- Carries the tail end of a drone's cylindrical dry housing, and two payload hard points under it.
- Datum: the housing's axis; x sideways, y toward the belly, z forward from the tail plane.
- Housing: 110 mm across, its end face at z 385. A rubber ring on it, at z 388, stands out to 111.4 mm. Heads of six radial screws, 5.7 mm across, one on the x axis and 60° apart, lie at z 395 within 58 mm of the axis.
- A clamp closes over the upper half at y 0, with M4 screws at x ±65, z 390.
- Bonding faces: ribs at x ±83, and the lower skin, about 63 mm from the axis at z 390.
- Hard points: M5 at x ±66, z 390, faces at y 69.
- Loads: the housing, about 4 kg, rests on this end when the craft stands on its tail. A 5 kg payload pulls up to 40 N in level flight, and up to 49 N toward the tail when the craft stands.
- Floods with sea water. 25 a year.

Standing on its tail, the craft sets the housing's 40 N on this part, so it has a 3 mm web with a lip behind the end face. The lip's bore is 100 mm, which gives a ledge 5 mm wide, with 0.5 mm of end play.

The seat is a half band, 14 mm wide and 2.5 mm thick, bored to 110.6 mm. It squeezes the rubber ring by 0.4 mm, so the housing sits without rattle. Pockets take the screw heads and also stop the housing from turning; the band bridges over them so that it isn't cut through. Toward the tail they reach 4 mm from the screws' axes, to z 391. At 3.2 mm they would leave the heads 0.35 mm, less than the end play of 0.5 mm, and the housing would land on its screw heads before it reached the ledge; at 4 mm the heads keep 0.65 mm when the housing rests on the ledge. The clamp's designer is asked to take its pockets at this end to z 391 too: with 3.2 mm there, the heads in the clamp would still land first.

In each lower corner a solid block holds an M5 insert. A 12 mm stud brings its face out through the skin to y 69. Flanges 2.5 mm thick take the payload's pull into the ribs. Two pads at y 0 hold M4 inserts for the clamp.

Band, web, blocks and skin contour are one piece of sintered PA12, without a tool.

CAD program (CadQuery, mm):

```python
"""Rear saddle."""

import math
import cadquery as cq

EDGE = [(0, 809, 6), (66, 809, 6), (76, 808, 5), (85, 803, 3.8), (93, 794, 2.8), (98, 779, 2.3), (101, 750, 2.1), (111, 704, 1.9), (132, 659, 1.8),
        (175, 607, 1.8), (230, 570, 1.9), (285, 550, 2), (399, 512, 2), (655, 426, 2), (912, 339, 2)]  # x, leading edge z, fullness of the nose
CREST = [(0, 450, 72), (60, 450, 72), (90, 447, 68), (140, 437, 55), (200, 420, 43), (280, 395, 35), (453, 355, 28), (700, 300, 22.5), (912, 255, 18.5)]  # x, crest z, half thickness
TAIL_Z, TAIL_H = 48, 1.6  # trailing edge, left open as a drain
COVE_Z, COVE_H = 183, 15  # edge of the elevon bays
WEDGE_Z = 210  # behind it the section is a plain wedge
NOSE_STATIONS = (0, 24, 46, 60, 69, 77, 84, 89, 93, 96, 98, 99.5, 101, 104, 108, 113, 120, 129, 140, 153, 168, 186, 206, 228, 252, 278, 306, 338, 370, 402)
CHORD_STEPS = (0, 0.04, 0.09, 0.16, 0.25, 0.36, 0.5, 0.66, 0.83, 1, 1.15, 1.35, 1.55, 1.75, 1.9, 2, 2.15, 2.4, 2.7, 3)  # 0 leading edge, 1 crest, 2 wedge, 3 trailing edge
SKIN = 1.15
BOND = 0.2
UNDER = SKIN + BOND  # depth of all that is bonded under a skin
FAR = 200  # through cuts
RIB_T = 2
ROOT_X = 84
RIB_SIDE = RIB_T / 2 + BOND / 2  # from a rib's middle to what is bonded on it
HARD_X, HARD_Y, HARD_D, HARD_BLOCK_Y = 66, 69, 12, 54  # the payload's M5 hard points, two on this part: x, face y, stud's width, and y where the block begins
HOUSING_Z, HOUSING_L = 545, 320  # middle, and length over the caps
TUBE_D = 110
CAP_FLANGE = 6
CAP_SCREW = 4
CAP_SCREWS = 6
TUBE_L = HOUSING_L - 2 * CAP_FLANGE
SADDLE_W, SADDLE_WEB, SADDLE_BAND, SADDLE_LIP_D, SADDLE_PLAY, END_PLAY = 14, 3, 2.5, 100, 0.3, 0.5
HEAD_ROOM = (58.3, 4)  # pockets for the heads of the housing's radial screws: radius, and half width, which is also their reach toward the lip: more than head and end play
YOKE_SCREW_X = 65
SIDES = (-1, 1)


def smooth(rows, at):
    """The rows' values at that place, on curves that pass through them and never overshoot."""
    k = min(max(sum(r[0] <= at for r in rows) - 1, 0), len(rows) - 2)

    def slope(i, c):
        p, q = ((rows[j + 1][c] - rows[j][c]) / (rows[j + 1][0] - rows[j][0]) for j in (max(i - 1, 0), min(i, len(rows) - 2)))
        return 2 * p * q / (p + q) if p * q > 0 else 0

    h = rows[k + 1][0] - rows[k][0]
    return [ease((at - rows[k][0]) / h, rows[k][c], h * slope(k, c), rows[k + 1][c], h * slope(k + 1, c)) for c in range(1, len(rows[0]))]


def ease(t, a, rise_a, b, rise_b):
    return (1 + 2 * t) * (1 - t) ** 2 * a + t * (1 - t) ** 2 * rise_a + t * t * (3 - 2 * t) * b + t * t * (t - 1) * rise_b


def station(x):
    return (*smooth(EDGE, abs(x)), *smooth(CREST, abs(x)))


def airfoil(x, z):
    """An elliptic nose, a smooth run from the crest, and the wedge."""
    edge, full, crest, half = station(x)
    wedge = (COVE_H - TAIL_H) / (COVE_Z - TAIL_Z)
    if z >= crest:
        return half * math.sqrt(max(1 - ((z - crest) / (edge - crest)) ** full, 0))
    if z <= WEDGE_Z:
        return TAIL_H + wedge * (z - TAIL_Z)
    return ease((z - WEDGE_Z) / (crest - WEDGE_Z), airfoil(x, WEDGE_Z), (crest - WEDGE_Z) * wedge, half, 0)


def spot(x, u):
    edge, _, crest, _ = station(x)
    z = crest + (edge - crest) * math.cos(u * math.pi / 2) if u <= 1 else crest - (crest - WEDGE_Z) * (u - 1) if u <= 2 else WEDGE_Z - (WEDGE_Z - TAIL_Z) * (u - 2)
    return cq.Vector(x, -math.copysign(airfoil(x, z), u), z)


def chord(x, depth, flat, reach=3):
    """The upper surface at one station, sunk by depth; flat keeps the points in the station's plane."""
    points = []
    for u in (u for u in CHORD_STEPS if u <= reach):
        at = x
        for _ in range(5 if flat else 1):
            p = spot(at, u) + (spot(at + 0.01, u) - spot(at - 0.01, u)).cross(spot(at, u + 1e-4) - spot(at, u - 1e-4)).normalized() * depth
            at += x - p.x
        points.append(cq.Vector(x if flat else p.x, p.y, p.z))
    return points


def closed(points):
    """A whole section from its upper half."""
    below = [cq.Vector(p.x, -p.y, p.z) for p in points]
    steps = CHORD_STEPS[:len(points)]
    skin = cq.Edge.makeSpline(below[:0:-1] + points, parameters=[-u for u in steps[:0:-1]] + list(steps))
    return cq.Wire.assembleEdges([skin, cq.Edge.makeLine(points[-1], below[-1])])


def both(values):
    return tuple(-v for v in values[:0:-1]) + tuple(values)


CENTRE = both(NOSE_STATIONS)


def core(depth, stations, reach=2.4):
    """All of the wing that lies deeper than depth."""
    return cq.Solid.makeLoft([closed(chord(x, depth, x in (stations[0], stations[-1]), reach)) for x in stations])


# where the saddle's band begins, where its lip meets the cap, and the lip's outer face
face = HOUSING_Z - HOUSING_L / 2 - END_PLAY
inner = face + SADDLE_W
outer = face - SADDLE_WEB
middle = (inner + outer) / 2
depth = inner - outer
half_width = ROOT_X - RIB_SIDE
UPPER = (True, False, False)

at_face = cq.Workplane("XY", origin=(0, 0, face))
at_outer = cq.Workplane("XY", origin=(0, 0, outer))

support = (
    cq.Workplane(obj=core(UNDER, CENTRE))
    .intersect(at_outer.box(2 * half_width, FAR, depth, centered=UPPER))
    .cut(at_face.box(2 * (HARD_X - HARD_D / 2 - 1), FAR, SADDLE_W, centered=UPPER))
    .cut(at_face.box(2 * (half_width - SADDLE_BAND), HARD_BLOCK_Y, SADDLE_W, centered=UPPER))
)

# hard points
hard_points = cq.Workplane("XZ", origin=(0, HARD_Y, middle)).pushPoints([(s * HARD_X, 0) for s in SIDES])
support = support.union(hard_points.circle(HARD_D / 2).extrude(HARD_Y - HARD_BLOCK_Y - 1))
support = support.cut(hard_points.circle(3).extrude(12))

# band
support = support.union(at_face.circle(TUBE_D / 2 + SADDLE_PLAY + SADDLE_BAND).extrude(SADDLE_W))

# carry the band unbroken over the pockets for the screw heads
pitch = 360 / CAP_SCREWS
bridge = at_outer.box(*(2 * (v + SADDLE_BAND) for v in HEAD_ROOM), depth, centered=(True, True, False))
for i in range(1, CAP_SCREWS // 2):
    support = support.union(bridge.rotate((0, 0, 0), (0, 0, 1), i * pitch))

# feet for the yoke's screws
foot_start, foot_end = TUBE_D * 0.45, YOKE_SCREW_X + 6
support = support.union(
    at_face.pushPoints([(s * (foot_start + foot_end) / 2, 6) for s in SIDES])
    .rect(foot_end - foot_start, 12)
    .extrude(SADDLE_W)
)
support = support.cut(at_outer.center(0, -FAR / 2).rect(2 * FAR, FAR).extrude(depth))

# the bores of seat and lip, with pockets for the heads of the housing's radial screws, which keep it from turning
support = support.cut(at_face.circle(TUBE_D / 2 + SADDLE_PLAY).extrude(SADDLE_W))
support = support.cut(at_outer.circle(SADDLE_LIP_D / 2).extrude(SADDLE_WEB))
pocket_z = HOUSING_Z - (TUBE_L / 2 - CAP_SCREW) - HEAD_ROOM[1]
pocket = cq.Workplane("XY", origin=(0, 0, pocket_z)).box(*(2 * v for v in HEAD_ROOM), inner - pocket_z, centered=(True, True, False))
for i in range(CAP_SCREWS // 2):
    support = support.cut(pocket.rotate((0, 0, 0), (0, 0, 1), i * pitch))

support = support.cut(at_outer.pushPoints([(s * YOKE_SCREW_X, 36) for s in SIDES]).circle(11).extrude(SADDLE_WEB))

# yoke screws
support = support.cut(
    cq.Workplane("XZ", origin=(0, 0, middle))
    .pushPoints([(s * YOKE_SCREW_X, 0) for s in SIDES])
    .circle(2.5)
    .extrude(-7)
)

result = support
```
